Ordinary C13 mains plugs have no lock, and a tug must not cut power to a server. This part holds the plug in its inlet and swings away by hand. Datum: its pivot axis, horizontal, crossing the inlet's centre line 3 mm in front of the panel.

- Two ears of 0.76 mm sheet, inner faces 13.64 mm each side of the centre line, with 1.8 mm holes.
- Inlet flange between them, 24 mm wide.
- Case top 24 mm above the axis, its front edge in line with the panel's face.
- Plug body ends up to 24 mm in front of the axis. The cord's boot behind it is 10 to 11 mm across, on the centre line.
- Hold a 50 N pull on the cord.
- Swing up at least 90 degrees to free the plug, and stay where it is put.
- Fitted without tools or further parts, before the inlet is snapped in.

Quantity: 20,000 a year.

One bent wire can be pivot, arms and catch together. It is 1.4 mm hard-drawn 304 stainless, shaped on a wire former with a single bend radius of 1.4 mm for its corners.

The ends point outward through the ears. The wire is formed wider than it sits, each end 2 mm further out, so it presses on them with about 3 N: that keeps it in the holes and gives the friction that holds its position. The arms run at 12.75 mm from the centre line, just outside the inlet's flange.

The cross part lies 26.5 mm from the axis, behind the longest plug body. Its middle curls into a saddle, 11 mm inside, that wraps 24 degrees past a half circle at each end. The throat is 9.7 mm, so it snaps over the smallest boot.

At 50 N each shoulder bends with 25 × 7.2 = 180 N·mm, about 670 MPa. Annealed wire would open.

The part in CadQuery (millimetres):

```python
"""Cord retainer. Pivots about y; the saddle snaps over the cord's boot behind its plug.

Drawn as it sits in the ears; before fitting, each end stands 2 mm further out.
"""

from math import cos, radians, sin
import cadquery as cq

WIRE_D, WIRE_R, RETAINER_L, RETAINER_HALF, RETAINER_END = 1.4, 1.4, 26.5, 12.75, 16
SADDLE_R, SADDLE_WRAP = 6.2, 24  # past a half circle at each end: the throat of 9.7 snaps under the cord's boot


def saddle_sizes():
    """Where each shoulder starts to curl into the saddle, and the height of the saddle's centre."""
    reach, wrap = SADDLE_R + WIRE_R, radians(SADDLE_WRAP)
    return reach * cos(wrap), WIRE_R + reach * sin(wrap)


curl_y, centre_z = saddle_sizes()
end_y, end_z = SADDLE_R * cos(radians(SADDLE_WRAP)), centre_z - SADDLE_R * sin(radians(SADDLE_WRAP))

path = (
    cq.Workplane("XY")
    .moveTo(0, -RETAINER_END)
    .lineTo(0, -RETAINER_HALF - WIRE_R)
    .tangentArcPoint((WIRE_R, -RETAINER_HALF), relative=False)
    .lineTo(RETAINER_L - WIRE_R, -RETAINER_HALF)
    .tangentArcPoint((RETAINER_L, -RETAINER_HALF + WIRE_R), relative=False)
    .lineTo(RETAINER_L, -curl_y)
    .tangentArcPoint((RETAINER_L, -end_y, end_z), relative=False)
    .threePointArc((RETAINER_L, 0, centre_z + SADDLE_R), (RETAINER_L, end_y, end_z))
    .tangentArcPoint((RETAINER_L, curl_y, 0), relative=False)
    .lineTo(RETAINER_L, RETAINER_HALF - WIRE_R)
    .tangentArcPoint((RETAINER_L - WIRE_R, RETAINER_HALF), relative=False)
    .lineTo(WIRE_R, RETAINER_HALF)
    .tangentArcPoint((0, RETAINER_HALF + WIRE_R), relative=False)
    .lineTo(0, RETAINER_END)
    .wire()
)

result = cq.Workplane("XZ", origin=(0, -RETAINER_END, 0)).circle(WIRE_D / 2).sweep(path)
```
